In a charger bay that also takes AA cells, this contact touches the flat end of an AAA cell only. Datum in mm: top of the circuit board, midway between the solder slots; x positive toward the cell's pip.
- Two plated slots, 1.9 long and 0.5 wide, 3 apart, in a 1.6 board.
- AAA cell tilted 9°, pip end high. Centre of its flat end at x -14.1, 7.5 up (shortest) to x -15.3, 7.3 up (longest); terminal 4.3 across.
- An AA cell passes over at 9.2 up and must not touch.
- A plastic bed slopes over the board: 2.8 clear at x -0.7, 1.1 at x -11.3. Ahead of that it is open, 6.8 wide up to 7.1 high and 5.4 wide above. The AA cell's own spring shares this opening: its foot starts at x -17.1 and stands 2.4 high, and its leaf is at x -23.1, 8 up.
- Push at least 0.5 N, at most 3.5 N.
- The cell drops in from above, thousands of times; its rim must not jam.
- 400,000 a year.

Height is the difficulty: the contact has less than 9.2 mm above the board, yet must give about 2 mm softly. A plain upright leaf that short would be stiff, so I fold the strip into a hairpin.

The material is 301 stainless, only 0.15 mm thick, formed in a progressive die, stress relieved and nickel plated. A low foot runs 13.7 mm forward under the bed to a heel on the board. From there a post leans forward to a crest 0.2 mm below the AA cell, and a 45 degree ramp hangs back down from the crest toward the AAA cell. A descending rim slides down this ramp and folds it in.

The nose is 2 mm wide and stays inside the 4.3 mm terminal. Cells push it back 0.8 to 2 mm, for an estimated 1 to 2.8 N. First samples should be gauged for set, as the thin strip works hard, and for crest height, as the gap under the AA cell is small.

The model, in CadQuery:

```python
"""AAA spring."""

from math import copysign, cos, radians, sin
import cadquery as cq

TAIL_W = 1.5
TAIL_L = 2.6
STUB = 0.5
AAA_T = 0.15
AAA_R = 0.6
AAA_W = 6
AAA_TAILS = 3
AAA_SLOPE = 4.6
AAA_LEAN = 16
AAA_LEAF = [(7.6, 76, 4.6), (0.3, 75, 4.6), (3.5, 70, 2), (1, 0, 2)]


def heel(thickness, bend_r, slope, width, turn=90):
    """The leg that slopes down to a spring's heel, which bears on the board and takes about half the moment off the solder."""
    drop = STUB + (bend_r + thickness / 2) * (2 * cos(radians(slope)) - 1) - thickness / 2
    return drop / sin(radians(slope)), turn, width


AAA_LEGS = [(STUB, -90 - AAA_SLOPE, AAA_TAILS + TAIL_W), heel(AAA_T, AAA_R, AAA_SLOPE, AAA_W, 90 + AAA_SLOPE - AAA_LEAN), *AAA_LEAF]
legs = AAA_LEGS
thickness = AAA_T
tails = AAA_TAILS
bend_r = AAA_R

strip = (
    cq.Workplane("XY")
    .pushPoints([(0, -tails / 2), (0, tails / 2)])
    .rect(thickness, TAIL_W)
    .extrude(-TAIL_L)
)

at, width = cq.Location((0, 0, 0)), legs[0][2]
for length, turn, end_width in legs:
    leg = (
        cq.Workplane(cq.Plane(at))
        .rect(thickness, width)
        .workplane(offset=length)
        .rect(thickness, end_width)
        .loft(ruled=True)
    )
    strip = strip.union(leg)
    at, width, r = at * cq.Location((0, 0, length)), end_width, copysign(bend_r + thickness / 2, turn)
    if turn:
        bend = (
            cq.Workplane(cq.Plane(at))
            .rect(thickness, width)
            .revolve(abs(turn), (r, 0, 0), (r, copysign(1, turn), 0))
        )
        strip = strip.union(bend)
        at = at * cq.Location((r, 0, 0)) * cq.Location((0, 0, 0), (0, 1, 0), turn) * cq.Location((-r, 0, 0))

result = strip
```
